Job: hold one rear motor of a 5 kg quadcopter, far out to the side of the body's tail, and pass its thrust into the body's two plates.

All places in mm from the centre of the electronics stack, x to the tail, y outward.

- Motor axis (301, 270); M4 screws on circles of 25 to 30; a 13 hole for the shaft end; motor up to 50 across, to be guarded from knocks on the arm's outer end.
- 70 N upward at the motor.
- Two flat plates grip the root; the upper one ends along a line from (61, 66) to (111, 61).
- M4 screws through plates and root: (102, 49.5), (51.5, 38.5) and (56, 0). The third is shared with the opposite arm, which meets this one on y = 0, and stays in when an arm is changed.
- Board screws need the area within 25 in x and 35 in y of the datum.
- One left and one right per craft, 2,000 a year together; crews want to carry a single spare.

With 298 mm from motor to plate edge, deflection governs. In 7 mm carbon-epoxy sheet at 55 GPa, with most fibres along the arm, the motor rises about 11 mm at 70 N. A 5 mm sheet would let it rise 31 mm, as stiffness goes with the cube of thickness.

The width follows the moment: about 22 mm behind the motor pad, growing in straight flanks to about 38.5 mm at the plates. The stress there is 20.9 N m / (38.5 × 7² / 6) = 66 MPa, against 500 MPa.

The piece is routed, so the outline costs nothing extra. It includes a pointed tip 49 mm past the motor axis, which takes a knock on the arm's end before the motor does.

Inside the plates the root stays solid round its two holes. It narrows to a 13 mm end with a half-round notch, which seats on the shared screw and lets the arm slide out past it. Turned over, it fits the other side.

The part in build123d (millimetres):

```python
"""Rear arm, drawn flat with its origin on the motor axis; x runs outward along the arm.

The pad's straight flank, at +y, faces the tail. As drawn, z up, the arm fits the craft's left side; turned over, its right.
"""

import math
from build123d import *

ARM = 7
CORNER = 1.6  # least inside radius of a routed outline
M4_CLOSE = 4.1  # the arm joint's holes
WHEELBASE = 680
FRONT_MOTOR = (-116, 267)
REAR_MOTOR_X = 301
REAR_MOTOR = (REAR_MOTOR_X, math.sqrt(WHEELBASE**2 - (REAR_MOTOR_X - FRONT_MOTOR[0]) ** 2) - FRONT_MOTOR[1])
REAR_ANGLE = 44
MOTOR_CIRCLES = (25, 30)  # motor face: 4 x M4 on 25 and on 30
MOTOR_SLOT = 4.4
MOTOR_HOLE = 13
PAD = [(-22, 11.3, 6), (-16.5, 16.5), (-7.5, 19), (-3, 15.5), (3, 15.5), (7.5, 19.5), (40.5, 9.5), (49.5, -4.5, 0.8), (24, -8),
       (20, -17.5), (8.5, -20), (3, -16), (-2, -16), (-7, -20), (-16, -17.5), (-22.5, -11.2, 14)]
PAD_WINDOW = [(19, 9.8), (33.5, 6.5), (37.5, 0.3), (23, 0)]
FRONT_ROOT_X, REAR_ROOT_X = -57, 56  # the centre screws
BUTT, NOTCH_LEAD = 13, 0.5  # left and right root butt over this width, round the centre screw; the radius at the mouth of its notch
REAR_ROOT = [(62, 66, 100), (30, 40.5),
             (46, 39, 6), (REAR_ROOT_X - BUTT / 2, 0, 0.5), (REAR_ROOT_X + BUTT / 2, 0, 0.5),
             (66, 29, 10), (97, 31, 8), (109, 45, 8), (109, 57.5, 10)]
ARM_NUTS = [(-47.5, 56), (102, 49.5)]
ROOT_NUTS = [(FRONT_ROOT_X, 0), (REAR_ROOT_X, 0)]
ARM_STANDOFFS = [(-78, 35), (51.5, 38.5)]


def shape(corners, radius=CORNER):
    """A flat face with rounded corners."""
    with BuildSketch(mode=Mode.PRIVATE) as sketch:
        with BuildLine():
            FilletPolyline([c[:2] for c in corners], radius=[c[2] if len(c) > 2 else radius for c in corners], close=True)
        make_face()
    face = sketch.face()
    return face if face.normal_at().Z > 0 else -face


def on_arm(corners, motor, angle):
    """Places in the frame's plan, measured along and across an arm from its motor axis."""
    c, s = math.cos(math.radians(angle)), math.sin(math.radians(angle))
    return [((x - motor[0]) * c + (y - motor[1]) * s, (y - motor[1]) * c - (x - motor[0]) * s, *r) for x, y, *r in corners]


def flipped(corners):
    return [(x, -y, *r) for x, y, *r in corners]


def arm(outline, screws, notch):
    with BuildPart() as part:
        with BuildSketch() as plan:
            add(shape(outline))
            with Locations(notch):
                Circle(M4_CLOSE / 2, mode=Mode.SUBTRACT)
            fillet(plan.vertices().sort_by_distance((*notch, 0))[:2], NOTCH_LEAD)
            add(shape(PAD_WINDOW), mode=Mode.SUBTRACT)
            Circle(MOTOR_HOLE / 2, mode=Mode.SUBTRACT)
            with PolarLocations(sum(MOTOR_CIRCLES) / 4, 4, start_angle=45):
                SlotCenterToCenter((MOTOR_CIRCLES[1] - MOTOR_CIRCLES[0]) / 2, MOTOR_SLOT, mode=Mode.SUBTRACT)
            with Locations(*screws):
                Circle(M4_CLOSE / 2, mode=Mode.SUBTRACT)
        extrude(plan.sketch, ARM)
    return part.part


place = lambda corners: flipped(on_arm(corners, REAR_MOTOR, REAR_ANGLE))

result = arm([*PAD, *place(REAR_ROOT)], place([ARM_NUTS[1], ARM_STANDOFFS[1]]), place(ROOT_NUTS)[1])
```
